One gear is missing between a motor and a drive tube in our robot's elbow. The motor's pinion has 40 teeth, the tube's wheel 80. Both are module 2, 20° and 16 mm wide, and their axes are 264 mm apart. Yours sits on the straight line between them and turns on a double-row ball bearing, 17 × 35 × 14 mm, which stands on a fixed stud.

The motor gives 9.5 N m steadily and 24 N m at peak, at up to 3,440 rpm, and reverses all the time. The room is closed and packed with grease. Price matters more than silence. We build 400 arms a year, with one of these in each.

The line fixes the tooth count. At module 2, axes 264 mm apart need 40 + 80 + twice the idler's teeth to make 264. That leaves 72 for the idler, which stands 112 mm from the pinion and 152 mm from the wheel.

At peak the pinion pushes with 24 / 0.04 = 600 N. An idler tooth is bent both ways, but only to about 600 / (16 × 2 × 0.43) = 44 MPa. So I hob it in 42CrMo4 as supplied, at about 30 HRC, and leave it unhardened. The flanks stay as cut, and hardening and grinding are saved.

Both meshes push the same way, so the bearing takes about 1.2 kN. Its seat is 14 mm deep and 0.01 mm tight, and ends at a 2 mm shoulder with a 31 mm hole. Bearing and shoulder together fill the 16 mm width. The web is a plain solid disc, because lightening holes would cost more than they save here.

CAD program (FreeCAD, mm):

```python
"""Roll idler."""

import math
import FreeCAD as App
import Part
from FreeCAD import Vector


def polar(r, angle):
    return r * math.cos(math.radians(angle)), r * math.sin(math.radians(angle))


def evenly(count):
    return [180 / count + 360 * k / count for k in range(count)]


Z = Vector(0, 0, 1)
LEAD_IN = 0.5
BACKLASH = 0.15
SEAT = 0.01
GEAR_W = 16
module, teeth = 2, 72


def turned(profile):
    """A profile of (radius, level) revolved about the z axis."""
    points = [Vector(*polar(r, 93), level) for r, level in profile]
    face = Part.Face(Part.makePolygon(points + points[:1]))
    return face.revolve(Vector(0, 0, 0), Z, 360)


def stepped(start, *steps, inside=False, lead_in=LEAD_IN):
    """The line of (radius, level) along steps of (diameter, end level), with every free corner chamfered."""
    sign, line = -1 if inside else 1, []
    for k, (d, end) in enumerate(steps):
        free = [not 0 <= j < len(steps) or sign * (d - steps[j][0]) > 2 * lead_in for j in (k - 1, k + 1)]
        line += [(d / 2 - sign * lead_in, start), (d / 2, start + lead_in)] if free[0] else [(d / 2, start)]
        line += [(d / 2, end - lead_in), (d / 2 - sign * lead_in, end)] if free[1] else [(d / 2, end)]
        start = end
    return line


def half_tooth(module, teeth, r):
    """Half the angle, in radians, that a 20 degree involute tooth takes up at radius r."""
    pitch_r = module * teeth / 2
    base_r = pitch_r * math.cos(math.radians(20))
    unrolled = [math.tan(a) - a for a in (math.radians(20), math.acos(min(1, base_r / r)))]
    return (math.pi * module / 2 - BACKLASH / 2) / (2 * pitch_r) + unrolled[0] - unrolled[1]


tip_d = module * (teeth + 2)


def cut_teeth(piece, a, b):
    root, tip = module * (teeth / 2 - 1.25), tip_d / 2 + 0.3
    flank = [
        Vector(*polar(r, 180 / teeth - math.degrees(half_tooth(module, teeth, r))), a)
        for r in (root, (root + tip) / 2, tip)
    ]
    other = [Vector(p.x, -p.y, p.z) for p in flank]
    gap = Part.Wire([
        Part.Arc(*flank).toShape(),
        Part.LineSegment(flank[2], other[2]).toShape(),
        Part.Arc(*other[::-1]).toShape(),
        Part.LineSegment(other[0], flank[0]).toShape(),
    ])
    cutter = Part.Face(gap).extrude(Z * (b - a))
    return piece.cut([cutter.rotated(Vector(0, 0, 0), Z, angle) for angle in evenly(teeth)])


outside = stepped(0, (tip_d, GEAR_W))
inside = stepped(0, (35 - SEAT, 14), (31, GEAR_W), inside=True)

piece = turned(outside + inside[::-1])
result = cut_teeth(piece, 0, GEAR_W)
Part.show(result)
```
